Six times a year we need the rear flourish of a carriage rail. The rail ends behind the body in an upright box mouth, 25 mm fore and aft by 50 mm across inside, and the flourish should rise from it and hook forward toward the body. Take the middle of the mouth as datum. A smaller S-shaped ornament of 25 mm bar hangs from its underside at a level spot 235 mm ahead and 227 mm up. The body's back wall is 520 mm ahead at 240 mm up and 670 mm ahead at 250 mm down; leave 100 mm for a paintbrush and a hand. Visitors lean on it, so allow 500 N down at its far end. It stands in sun and rain.

Steel bar of 25 x 50 mm fills the mouth, laps 25 mm into it and is welded there. With 500 N at the tip, 489 mm ahead, the root sees about 245 Nm, or 47 MPa. The section is set by the mouth, not by strength.

The bar is rolled and bent cold, which needs no tool of its own at this number. After a 30 mm straight it turns forward through 90 degrees at 235 mm radius, and that brings the crown level just where the S ornament hangs. A tighter arc of 150 mm radius through 74 degrees turns it down, and a 400 mm straight runs out along the body's back. The 74 degrees roughly follow the wall's lean, so the gap stays above 140 mm all the way. Paint goes on after welding.

CAD program (FreeCAD, mm):

```python
"""Tail scroll.

x runs forward from the middle of the body and y up from the ground, so the middle of the mouth is at (-1565, 1240).
"""

import math

import FreeCAD as App
import Part
from FreeCAD import Vector

SCROLL_BAR = (25, 50)
TAIL_X = -1565
TAIL_TOP = 1240
SCROLL_LAP = 25
SCROLL_LEAD = 30
TAIL_R = 235
CURL_R = 150
CURL_ANGLE = 74
TAIL_RUN = 400


def polar(center, radius, angle):
    """Point at an angle in degrees on a circle."""
    a = math.radians(angle)
    return center + Vector(radius * math.cos(a), radius * math.sin(a), 0)


width, height = SCROLL_BAR
half = width / 2
start_y = TAIL_TOP - SCROLL_LAP
bend = Vector(TAIL_X + TAIL_R, start_y + SCROLL_LEAD, -height / 2)
curl = bend + Vector(0, TAIL_R - CURL_R, 0)
end_angle = 90 - CURL_ANGLE
mid_angle = 90 - CURL_ANGLE / 2

# outer side
outer_start = Vector(TAIL_X - half, start_y, -height / 2)
outer_bend = polar(bend, TAIL_R + half, 180)
outer_top = polar(bend, TAIL_R + half, 90)
outer_curl = polar(curl, CURL_R + half, end_angle)
outer_end = polar(outer_curl, TAIL_RUN, -CURL_ANGLE)

# inner side, back to the start
inner_end = polar(outer_end, width, end_angle + 180)
inner_curl = polar(curl, CURL_R - half, end_angle)
inner_top = polar(curl, CURL_R - half, 90)
inner_bend = polar(bend, TAIL_R - half, 180)
inner_start = Vector(TAIL_X + half, start_y, -height / 2)

profile = Part.Wire([
    Part.LineSegment(outer_start, outer_bend).toShape(),
    Part.Arc(outer_bend, polar(bend, TAIL_R + half, 135), outer_top).toShape(),
    Part.Arc(outer_top, polar(curl, CURL_R + half, mid_angle), outer_curl).toShape(),
    Part.LineSegment(outer_curl, outer_end).toShape(),
    Part.LineSegment(outer_end, inner_end).toShape(),
    Part.LineSegment(inner_end, inner_curl).toShape(),
    Part.Arc(inner_curl, polar(curl, CURL_R - half, mid_angle), inner_top).toShape(),
    Part.Arc(inner_top, polar(bend, TAIL_R - half, 135), inner_bend).toShape(),
    Part.LineSegment(inner_bend, inner_start).toShape(),
    Part.LineSegment(inner_start, outer_start).toShape(),
])

result = Part.Face(profile).extrude(Vector(0, 0, height))
Part.show(result)
```
